A walking operator steers a pallet truck with a tiller. Its upright stem needs a support that reaches forward over the drive motor. Datum: the stem's axis, at the support's top face. Right and left are as seen from the front, where the operator walks.

- Rear: welded to an upright foot plate, front face 288 mm behind the axis. The plate reaches 50 below the datum.
- Stem housing: 50 mm body passing down through the support, 80 mm flange on top, four M6 on a 66 circle, one straight ahead.
- Right side, 50 from centre: sensor bracket, two M4 at 12 ahead of and behind the axis, 32 down.
- Left side, 50 from centre: controller, M4 at 44 and 186 behind, 20 and 36 down.
- Load: a person leaning with 400 N, 247 ahead of the axis, or as far to either side, since the tiller swivels 90° each way.
- 300 a year.

Leaning gives 400 N × (247 + 288) mm = 214 N·m at the rear weld. A flat strip 100 wide and 4.76 thick has only 378 mm³ there and would see 566 MPa. Folding both sides down by 45 mm raises the section to about 4,900 mm³ and the stress to 44 MPa, well inside S235.

With the tiller swung to the side, the same 400 N bends the rear weld with 400 × 288 = 115 N·m and twists the support with 400 × 247 = 99 N·m. An open section is weak in twist: held flat at the weld, it sees about 115 MPa along a lower edge, and bending adds 24. That makes 139 MPa, the worst case, against the 235 at which S235 yields.

So the bridge is one laser-cut blank with two bends, open underneath, where nuts for the housing can be reached. Outside width is 100, which puts both sides exactly where the sensor bracket and the controller mount. Their M4 threads are tapped straight into the 4.76 wall.

The top has a 50.4 hole for the housing and four 6.6 clearance holes. The two at the stem's left and right end 3.9 mm from the start of the bends, less than the sheet's thickness, where bending would pull them oval, so these two are drilled after bending. It runs 46 ahead of the stem's axis, so the 80 mm flange is supported all round.

The model, in CadQuery:

```python
"""Tiller bridge."""

import cadquery as cq

T5 = 4.76
T6 = 6.35
T10 = 9.53
CLEAR = {3: 3.4, 4: 4.5, 5: 5.5, 6: 6.6, 8: 9, 10: 11, 14: 15}


def pair(u, v):
    """A point and its mirror image."""
    return [(-u, v), (u, v)]


MAST_Y = 420
BULKHEAD_Y = MAST_Y - T6
TILLER_Y = 110
BRIDGE_Z = 740
BRIDGE_W = 100
BRIDGE_H = 45
BRIDGE_Y = BULKHEAD_Y - T10
HOUSING_D = 50
HOUSING_BOLTS_D = 66
TETHER_HOLES = pair(12, 708)
SAFETY_AT = (-BRIDGE_W / 2, 225, 712)
BEND_R = 5  # inside radius

half = BRIDGE_W / 2
front = -46
length = BRIDGE_Y - T6 - TILLER_Y - front

# Bent channel, open downwards
channel = cq.Workplane("XY", origin=(0, front, -BRIDGE_H))
inside = (
    channel.box(BRIDGE_W - 2 * T5, length, BRIDGE_H - T5, centered=(True, False, False))
    .edges("|Y and >Z")
    .fillet(BEND_R)
)
bridge = (
    channel.box(BRIDGE_W, length, BRIDGE_H, centered=(True, False, False))
    .edges("|Y and >Z")
    .fillet(BEND_R + T5)
    .cut(inside)
)

# Housing bore and its bolts
housing = cq.Workplane("XY").circle((HOUSING_D + 0.4) / 2).extrude(-T5)
bolts = (
    cq.Workplane("XY")
    .polarArray(HOUSING_BOLTS_D / 2, 0, 360, 4)
    .circle(CLEAR[6] / 2)
    .extrude(-T5)
)

# Tether holes in the right flange, safety holes in the left one
tether = (
    cq.Workplane("YZ")
    .pushPoints([(y, z - BRIDGE_Z) for y, z in TETHER_HOLES])
    .circle(4 / 2)
    .extrude(half)
)
safety = (
    cq.Workplane("YZ", origin=(0, SAFETY_AT[1] - TILLER_Y, SAFETY_AT[2] - BRIDGE_Z))
    .rarray(2 * 71, 2 * 8, 2, 2)
    .circle(4 / 2)
    .extrude(-half)
)

result = bridge.cut(housing).cut(bolts).cut(tether).cut(safety)
```
